The ends of a rail cart's two box beams reach over the wheels. Each end needs an inner cross wall that keeps the box square.
- The box is 220 mm wide inside, between two upright webs, and 265 mm high, between the deck above and a 15 mm bearing seat below.
- Long weld seams run through all four inside corners and must not be interrupted.
- Air must pass from cell to cell while the box is welded shut.
- A gusset outside the outer web stands in line with the wall and pushes against it.
- The wheel's flange pushes sideways on the rail with up to 12.7 kN, which tries to lean the box over.
- Four walls a cart, 160 a year.

A flat plate that fills the cell does the job: 220 x 265 mm, laser-cut from 12 mm S235 and welded along its edges. It braces the web directly behind the outside gusset.

All four corners are cut off by 25 mm. The long seams run through these gaps, and air can move between the cells.

The cut corners leave 170 mm of edge at top and bottom. If one wall takes the whole side force, the shear there is 12,700/(170 x 12) = 6 MPa. Strength would allow a thinner plate. The shape is symmetrical, so it can't be fitted the wrong way round.

CAD program (CadQuery, mm):

```python
"""Nose diaphragm."""

import cadquery as cq

DECK_T = 20
DECK_Z = 650
TOP = DECK_Z - DECK_T
FLANGE_R = 225
AXLE_Z = FLANGE_R
BOX_W, WEB_T = 260, 20  # the deck closes the box
BOX_GAP = BOX_W - 2 * WEB_T
SEAT_UP = 125
SEAT_T = 15
SEAT_Z = AXLE_Z + SEAT_UP
NOSE_H = TOP - SEAT_Z - SEAT_T
DIAPHRAGM_T = 12
SNIPE = 25
height = NOSE_H

plate = (
    cq.Workplane("XY", origin=(0, -height / 2, 0))
    .box(BOX_GAP, height, DIAPHRAGM_T)
    .edges("|Z")
    .chamfer(SNIPE)  # clears the beam's seams and vents its cells
)

result = plate
```
